Needed: the wheel of a small suction fan in a battery floor robot. Its motor stands above it, shaft down. Datum: the end of the shaft, z up.

- Shaft: 2.0 mm, knurled, free from z = 0 up to the cover.
- Cover above at z = +6.8. Floor below at -4.6, with a 26 mm inlet on the axis. The walls round the wheel come no closer than 29 mm to the axis.
- The motor gives 1.3 mN m at 9,000 rpm, clockwise seen from the motor. The wheel should move as much air as that allows, and must not overload the motor when the filter is clean.
- Fine dust passes the filter. Hair mostly doesn't.
- It must run quietly enough for a living room and stay on the shaft for life without a screw.
- 100,000 a year.

The wheel is 50 mm across, which leaves at least 4 mm to the walls round it. At 9,000 rpm its rim runs at 24 m/s, which limits the pressure to some 670 Pa.

Ten blades, 8 mm high and 1.3 mm thick, start at the inlet's radius of 13 mm. They curve back against the rotation, so that the torque rises less when the air flows freely. They hang from a 1.4 mm disc on the motor's side. The inlet side is open, so the wheel comes out of a plain two-part mould. Blades and disc each keep 1 mm from floor and cover.

I mould it in acetal, which is stiff and holds a press fit well. The bore is 0.03 mm under the shaft's size and 6.2 mm deep. It is blind, so the shaft's end sets the height. The hub tapers toward the inlet, and the gate is on the hub to help the balance.

CAD program (CadQuery, mm):

```python
"""Impeller. Turns clockwise, seen from the motor; the blades' free edges are at z = 0."""

from math import cos, radians, sin
import cadquery as cq

INNER_WALL = 1.8
RIB_DRAFT = 0.6
HATCH_Z = 25.2
SPINDLE_D = 2
SPINDLE_OUT = 8.6
SPINDLE_PRESS = 0.03
PLAY = 0.4
LID_Z = HATCH_Z - PLAY
IMPELLER_D = 50
BLADES = 10
BLADE_H = 8
INLET_D = 26
DECK_Z, VOLUTE_TOP = LID_Z + 2, 40
DECK_TOP, COVER_TOP = DECK_Z + INNER_WALL, VOLUTE_TOP + INNER_WALL


def polar(r, angle):
    return r * cos(radians(angle)), r * sin(radians(angle))


IMPELLER_Z, DISC_T = DECK_TOP + 1, 1.4

r, top = IMPELLER_D / 2, BLADE_H + DISC_T
lead = 0.3
bore_r = (SPINDLE_D - SPINDLE_PRESS) / 2
bore_end = COVER_TOP - SPINDLE_OUT - IMPELLER_Z  # the shaft's end is the stop

blade = (
    cq.Workplane("XY", origin=(0, 0, BLADE_H))
    .moveTo(*polar(INLET_D / 2, 0))
    .threePointArc(polar(18.5, 20), polar(r - 0.9, 33))
    .offset2D(1.3 / 2)
    .extrude(-BLADE_H, taper=RIB_DRAFT)
)

result = (
    cq.Workplane("XZ")
    .polyline([
        (0, 0), (1.4, 0), (2.5, 3.6), (2.6, BLADE_H), (r, BLADE_H), (r, top), (2.6, top), (2.55, top + 0.4),
        (bore_r + lead, top + 0.4), (bore_r, top + 0.4 - lead), (bore_r, bore_end), (0, bore_end),
    ])
    .close()
    .revolve(360, (0, 0, 0), (0, 1, 0))
    .edges("%CIRCLE")
    .filter(lambda e: abs(e.Center().z - BLADE_H) < 0.01 and e.radius() < 3)
    .fillet(1)
)
for i in range(BLADES):
    result = result.union(blade.rotate((0, 0, 0), (0, 0, 1), i * 360 / BLADES))
```
